Both ends of a glass-fibre rod that drives the contacts of an SF6 breaker need the same fitting, 1,800 a year, to join it to a 12 mm pin. From the pin's axis, the 24 mm rod begins at 36 mm and has a 6 mm cross hole at 61 mm, parallel to the pin; the pin runs in a lined bush, 14 mm outside and 12 mm long, between fork cheeks 12.4 mm apart. The upper fork's slot is closed 17 mm beyond the pin, and closing the breaker takes the upper fitting up into a 46 mm tube; the lower fork is a crank, 28 mm wide round the pin and 46 mm at its hub 96 mm away, which swings from 60 to 120° to the rod, with an estimated 3 kN pushing or pulling over 6,000 operations.

The fitting is a socket at one end and a flat tongue at the other, so it is turned first and then milled. C45 is strong enough, and blackening protects it in the dry gas.

The socket is 24.2 mm wide and 50 mm deep, which leaves 0.1 mm all round for adhesive. The bond bears 3,000 / (π x 24 x 50) = 0.8 MPa, and a 6 mm cross hole takes a pin as a second hold. Its outside of 32 mm gives a 3.9 mm wall and runs clear in the tube.

The tongue is 12 mm thick, for 0.2 mm of play at each cheek. Beside the bush it keeps about 133 mm², as its edges stay round, or 23 MPa at 3 kN. It ends 14 mm beyond the pin, 3 mm short of the upper fork's slot. Its flats reach 30 mm the other way, so the round body clears the crank's cheeks by about 2 mm at 60°.

The model, in CadQuery:

```python
"""Rod end. Bonded and pinned socket with a bushed tongue; z = 0 is its eye."""

import cadquery as cq

PULL_D = 24
ROD_END_NECK = 36
ROD_END_SOCKET = 50
ROD_END_PIN = (6, 32)
ROD_BUSH_D = 14
ROD_EYE = 14
TONGUE_W = 12
TONGUE_L = 30


def cross_hole(diameter, z, reach=60):
    """A hole right through the z axis, along y."""
    return cq.Workplane("XZ", origin=(0, 0, z)).circle(diameter / 2).extrude(reach, both=True)


def two_flats(across, start, end):
    """Two flats on a round piece, square to y."""
    return (
        cq.Workplane("XY", origin=(0, 0, start))
        .pushPoints([(0, side * (across / 2 + 10)) for side in (-1, 1)])
        .rect(60, 20)
        .extrude(end - start)
    )


r, top = ROD_END_PIN[1] / 2, ROD_END_NECK + ROD_END_SOCKET
end = (
    cq.Workplane("XZ")
    .moveTo(0, -ROD_EYE)
    .lineTo(13 - 6, -ROD_EYE)
    .tangentArcPoint((13, -ROD_EYE + 6), relative=False)
    .lineTo(13, TONGUE_L - 8)
    .lineTo(r, TONGUE_L - 2)
    .lineTo(r, top - 3)
    .tangentArcPoint((r - 3, top), relative=False)
    .lineTo(PULL_D / 2 + 0.1, top)
    .lineTo(PULL_D / 2 + 0.1, ROD_END_NECK)
    .lineTo(0, ROD_END_NECK)
    .close()
    .revolve(360, (0, 0, 0), (0, 1, 0))
    .cut(two_flats(TONGUE_W, -ROD_EYE, TONGUE_L))
    .cut(cross_hole(ROD_BUSH_D, 0))
    .cut(cross_hole(ROD_END_PIN[0], ROD_END_NECK + ROD_END_SOCKET / 2))
)

result = end
```
